- Catches chips that a vacuum nozzle drops because they sat badly on it. The operator takes it off by hand and empties it daily.
- Chips measure 9.9 x 6 x 1.75 mm and arrive turned 45° to the tape rail.
- It sits in a notch in the rail's rear side: 30.4 mm wide, 5 mm deep, open to the back and over the rail's full height of 34.6 mm. The 13 mm of steel in front of the notch may be drilled and tapped. A steel strip 0.8 mm thick lies on top of the rail and covers the front 2 mm of the notch.
- Datum: middle of the notch, its floor, and the rail's underside.
- The nozzle's axis lies 8.8 mm behind the notch's floor. The nozzle dips with every cycle; a chip that still hangs on it then has its underside 31.8 mm above the datum.
- Dry indoor air; no load but the chips.
- 60 a year.

A chip turned 45° covers (9.9 + 6) x 0.71 = 11.2 mm each way. The pocket is 27 x 15 mm, so a chip that falls straight clears the walls by at least 1.7 mm. On its way it passes the strip on top of the rail with 8.8 - 5.6 - 2 = 1.2 mm to spare.

The cup is 30 mm high. Its rim therefore stays 1.8 mm under a chip that fails to drop and comes down with the nozzle.

It is 30 mm wide in the 30.4 mm notch, which keeps it from turning, so one thumb screw is enough to hold it. The screw's 4.5 mm hole runs through a solid foot 12 mm high, below the pocket, where it can't catch chips. That leaves a pocket 18 mm deep, about 7 cm³, for some 30 loose chips.

At 60 a year it is milled from a block of static-dissipative acetal, which is soft under falling leads and needs no coating. The pocket's 4.5 mm corners suit an 8 mm cutter. Plain acetal can hold a charge, and a discharge can weaken a chip in a way that no test shows. The static-dissipative grade drains into the steel rail, against which the screw pulls the cup.

The part in build123d (millimetres):

```python
"""Reject cup."""

import math
from functools import cache
from build123d import *

CUP = (30, 18, 30)
CUP_WALL = 1.5
CUP_FLOOR = 12
CLEARANCE = {2.5: 2.9, 3: 3.4, 4: 4.5, 5: 5.5, 6: 6.6, 8: 9}
RIGHT, BACK, UP = Vector(1, 0, 0), Vector(0, 1, 0), Vector(0, 0, 1)
CUT = Mode.SUBTRACT


def facing(point, way):
    """A place whose z points along way; where that is level, its y points up."""
    way = Vector(way).normalized()
    return Plane(point, x_dir=RIGHT if abs(way.Z) > 0.999 else UP.cross(way), z_dir=way).location


def span(size, middle=0):
    return middle - size / 2, middle + size / 2


def outline(*corners):
    """A closed sketch through corners (u, v), rounded where a corner is (u, v, radius)."""
    marks = []
    for before, corner, after in zip(corners[-1:] + corners[:-1], corners, corners[1:] + corners[:1]):
        point = Vector(corner[:2])
        if len(corner) == 2:
            marks.append([point])
            continue
        back, on = (Vector(before[:2]) - point).normalized(), (Vector(after[:2]) - point).normalized()
        half, radius = math.radians(back.get_angle(on)) / 2, corner[2]
        reach, rise = radius / math.tan(half), radius / math.sin(half) - radius
        marks.append([point + back * reach, point + (back + on).normalized() * rise, point + on * reach])
    return lines_and_arcs(marks)


def lines_and_arcs(marks):
    """A closed sketch through corners [point] and arcs [start, middle, end], joined by straight lines."""
    with BuildSketch() as sketch:
        with BuildLine():
            for mark, following in zip(marks, marks[1:] + marks[:1]):
                if len(mark) == 3:
                    ThreePointArc(*mark)
                if (Vector(following[0]) - Vector(mark[-1])).length > 1e-6:
                    Line(mark[-1], following[0])
        make_face()
    return sketch.sketch


def rectangle(us, vs, radius=0):
    corner = (radius,) if radius else ()
    return outline((us[0], vs[0], *corner), (us[1], vs[0], *corner), (us[1], vs[1], *corner), (us[0], vs[1], *corner))


def prism(sketch, axis, limits, mode=Mode.ADD):
    """Extrudes a sketch between two limits along X (sketch in y, z), Y (in x, z) or Z (in x, y)."""
    low, high = sorted(limits)
    plane = {"X": Plane.YZ.offset(low), "Y": Plane.XZ.offset(-high), "Z": Plane.XY.offset(low)}[axis]
    extrude(plane * sketch, high - low, dir=plane.z_dir, mode=mode)


def block(xs, ys, zs, mode=Mode.ADD):
    with Locations((min(xs), min(ys), min(zs))):
        Box(abs(xs[1] - xs[0]), abs(ys[1] - ys[0]), abs(zs[1] - zs[0]), align=Align.MIN, mode=mode)


def rod(diameter, length, *points, way=UP, mode=Mode.ADD):
    with Locations(*[facing(point, way) for point in points or [(0, 0, 0)]]):
        Cylinder(diameter / 2, length, align=(Align.CENTER, Align.CENTER, Align.MIN), mode=mode)


def bore(diameter, depth, *points, way=UP):
    rod(diameter, depth, *points, way=way, mode=CUT)


@cache
def make_reject_cup():  # of static-dissipative acetal: plain acetal can hold a charge that harms the chips
    with BuildPart() as cup:
        width, depth, height = CUP
        block(span(width), (0, depth), (0, height))
        prism(rectangle(span(width - 2 * CUP_WALL), (CUP_WALL, depth - CUP_WALL), 4.5), "Z", (CUP_FLOOR, height), CUT)
        bore(CLEARANCE[4], depth, (0, 0, CUP_FLOOR / 2), way=BACK)
    return cup.part


result = make_reject_cup()
```
